Where a robot's square camera mast telescopes, dust and splashes must be wiped off the moving column before it sinks into the fixed one. The moving column is 94 mm square with corners cut by 7 mm and rounded to R3. It has two grooves in its front and two in its rear face, 1.6 wide and 0.6 deep, 18 mm either side of the middle. The wiper is clamped in a 0.8 mm gap between the fixed column's end, 106 square, and a 108 mm square collar, by four M5 screws at ±47.5 mm from the axis. The fixed column's wall is 3 mm thick and has the same grooves in its outside. The collar's underside has an open pocket for a guide pad on each side, 48.2 mm long and reaching 52.55 mm from the axis, and two drain slots, 3 mm wide, at the rear. The column moves 300 mm at 20 mm/s, indoors at 5 to 40 °C. The yearly need is 100.

A flat ring of 1 mm EPDM does both jobs: its outer part seals the joint, and its inner edge wipes. Clamping to 0.8 doesn't seal all round, though: under the collar's pockets only 0.45 mm of the 3 mm wall is clamped, and at the fixed column's grooves and the drain slots nothing is. So the ring is bedded on the column's end in a thin film of butyl sealant, which stays soft, sticks to EPDM and closes the joint at these places too. The model has only the ring, not the film. Laser cutting from sheet needs no tool for 100 a year and can cut the small tongues.

The opening is 93.4 mm across, so the lip presses 0.3 mm into each face. More overlap would add drag to the lift without wiping a smooth column any better. The cut corners follow the column's own, with the same R3.

A straight lip would bridge the grooves and let water run down them. Four tongues, 1.9 mm wide, reach 0.9 mm inside the column's face. They fill each groove and press 0.3 into its floor and 0.15 into each flank.

The outside is 107 mm square, half a millimetre inside the collar all round, so that squeezed rubber doesn't show. Four 5.5 mm holes let the clamping screws through.

The model, in CadQuery:

```python
"""Column wiper."""

import cadquery as cq

CLEAR = {1.6: 1.8, 3: 3.4, 4: 4.5, 5: 5.5, 6: 6.6, 8: 9}
GASKET_T = 1
OUTER_PORT = 47.5
INNER_W = 94
INNER_CHAMFER = 7
FLUTE_X = 18
FLUTE = (1.6, 0.6)
COLLAR_W = 108
WIPER_LIP = 0.3


def octagon(w, cut, h, r):
    """A square prism with cut corners, its upright edges rounded."""
    return (
        cq.Workplane("XY")
        .box(w, w, h, centered=(True, True, False))
        .edges("|Z")
        .chamfer(cut)
        .edges("|Z")
        .fillet(r)
    )


# Bedded on the fixed column's end in a thin film of butyl sealant, which isn't drawn
wiper = (
    cq.Workplane("XY")
    .box(COLLAR_W - 1, COLLAR_W - 1, GASKET_T, centered=(True, True, False))
    .edges("|Z")
    .fillet(4.5)
    .cut(octagon(INNER_W - 2 * WIPER_LIP, INNER_CHAMFER, GASKET_T, 3))
)

# tongues fill the flutes
tongues = (
    cq.Workplane("XY")
    .rarray(2 * FLUTE_X, INNER_W, 2, 2)
    .rect(FLUTE[0] + WIPER_LIP, 2 * (FLUTE[1] + WIPER_LIP))
    .extrude(GASKET_T)
)

ports = (
    cq.Workplane("XY")
    .rarray(2 * OUTER_PORT, 2 * OUTER_PORT, 2, 2)
    .circle(CLEAR[5] / 2)
    .extrude(GASKET_T)
)

result = wiper.union(tongues).cut(ports)
```
